- Squeezes four hub fingers, 22.97 mm outside, onto a 19 mm motor shaft. Heights are from its motor-side face.
- Must hold 39.4 N·m at peak, with shaft and bore degreased.
- One M6 x 20 cap screw in class 12.9, tightened to 15 N·m. It is reached through a 12 mm side hole whose axis is 16 mm off the shaft's centre and 7 high.
- A circlip and a shoulder on the hub leave 14.1 mm of length.
- It turns in a 62 mm bore, 55 mm from 13.5 up, at 3,000 rpm, 6,000 for short spells, so it must be balanced.
- Dry space, opened at motor changes.
- 1,500 a year.

The screw pulls about 15 / (0.2 × 0.006) = 12.5 kN. The ring hinges opposite the screw, which nearly doubles the pull at the shaft. With friction at 0.1, it holds about 2 × 12,500 × 0.1 × 0.019 = 47 N·m. That is a modest margin, to be proven by test.

I turn the ring from tempered 42CrMo4 bar, which carries the thread and that pull: 46 mm outside, 23 bore, 14 wide. One slit, 1.5 mm wide, lets it close. The screw head seats 7 mm from the slit's middle in an 11 mm recess, and the far jaw is threaded, so there is no loose nut to drop.

Slit and recess leave one side light, so a flat 20 mm from the centre takes metal off the opposite side. Chamfers of 0.5 mm guide the collar over the fingers. Blackening slows rust.

CAD program (build123d, mm):

```python
"""Clamp collar."""

import math
from build123d import *

LEAD = 0.5  # lead-in chamfers
ACCESS_OFFSET = 16
M5, M6 = 5, 6
CLEARANCE = {M5: 5.5, M6: 6.6}
COLLAR_D, COLLAR_W, COLLAR_BORE = 46, 14, 23
CLAMP_SEAT = 7
CLAMP_RECESS_W = 11
BALANCE_FLAT, BALANCE_ANGLE = 20, 67  # makes up for the slit and the screw's recess
SLIT_W = 1.5


def chamfered(corners):
    """The points (diameter, z) of a turned outline; a third number chamfers that square corner."""
    points = []
    for k, (d, z, *size) in enumerate(corners):
        if not size:
            points.append((d, z))
            continue
        for other in (corners[k - 1], corners[(k + 1) % len(corners)]):
            share = size[0] / math.hypot((other[0] - d) / 2, other[1] - z)
            points.append((d + (other[0] - d) * share, z + (other[1] - z) * share))
    return points


def half_section(*corners):
    """The sketch that a turned piece is revolved from."""
    with BuildSketch(Plane.XZ) as section:
        with BuildLine():
            Polyline(*[(d / 2, z) for d, z in chamfered(corners)], close=True)
        make_face()
    return section.sketch


with BuildPart() as collar:
    revolve(half_section((COLLAR_BORE, 0, LEAD), (COLLAR_D, 0, LEAD), (COLLAR_D, COLLAR_W, LEAD), (COLLAR_BORE, COLLAR_W, LEAD)), Axis.Z)
    Box(SLIT_W, COLLAR_D, COLLAR_W, align=(Align.CENTER, Align.MAX, Align.MIN), mode=Mode.SUBTRACT)
    # The screw passes the near jaw and is threaded into the far one
    seat = Plane((-CLAMP_SEAT, -ACCESS_OFFSET, COLLAR_W / 2), x_dir=(0, -1, 0), z_dir=(-1, 0, 0))
    with BuildSketch(seat):
        with Locations((CLAMP_RECESS_W / 2, 0)):
            SlotCenterToCenter(CLAMP_RECESS_W, CLAMP_RECESS_W)
    extrude(amount=COLLAR_D / 2, mode=Mode.SUBTRACT)
    with Locations(seat):
        Hole(CLEARANCE[M6] / 2, CLAMP_SEAT)
        Hole(M6 / 2)
    split(bisect_by=Plane.YZ.rotated((0, 0, BALANCE_ANGLE)).offset(BALANCE_FLAT), keep=Keep.BOTTOM)

result = collar.part
```
